A 180 mm test wheel for dry sand needs its outboard side closed and its rim carried from its hub. The rim offers a 164 mm bore, 3 mm deep, with six M3 threads on a 152 mm circle; the hub offers a 69.92 mm spigot and, level with the rim's end, the inner face of a 108 mm flange with six M3 threads on a 92 mm circle, turned 30° from the rim's and reached from inside the wheel. This side shares up to 174 N of weight and a 200 N sideways push at the tread with the wheel's other side, passes 8 mm from a standing leg, and is needed eight times a year.

The rim must run true to the hub, so the two fits matter more than strength. I mill the disc from 3 mm 6061-T6 sheet and cut both pilots in one set-up, which keeps them concentric. The outside is 163.92 mm, for 0.08 mm of clearance in the rim, and the bore is 70 mm for the hub's spigot.

At 3 mm the disc fills the rim's recess and ends level with it, just where the hub's flange lies against it. The six rim screws are countersunk. Their heads sink 1.9 mm, which leaves 1.1 mm of metal below, and nothing stands out toward the leg. The six hub holes are plain 3.4 mm, because those screws come from inside and pull the disc against the flange.

The model, in CadQuery:

```python
"""Outer disc."""

import math
import cadquery as cq

CLEAR = {3: 3.4, 4: 4.5, 5: 5.5}
SINK = 2.24  # ISO 10642 head, in diameters
PILOT = 0.08


def polar(r, angle):
    return r * math.cos(math.radians(angle)), r * math.sin(math.radians(angle))


def bolt_circle(d, count, first=0):
    return [polar(d / 2, first + 360 * k / count) for k in range(count)]


DISC_D = 164
DISC_T = 3
DRUM_SCREWS, HUB_SCREWS = bolt_circle(152, 6), bolt_circle(92, 6, 30)
HUB_PILOT = 70

result = (
    cq.Workplane("XY")
    .circle((DISC_D - PILOT) / 2)
    .circle(HUB_PILOT / 2)
    .extrude(DISC_T)
    .faces(">Z")
    .workplane(origin=(0, 0, 0))
    .pushPoints(DRUM_SCREWS)
    .cskHole(CLEAR[3], SINK * 3, 90)
    .pushPoints(HUB_SCREWS)
    .hole(CLEAR[3])
)
```
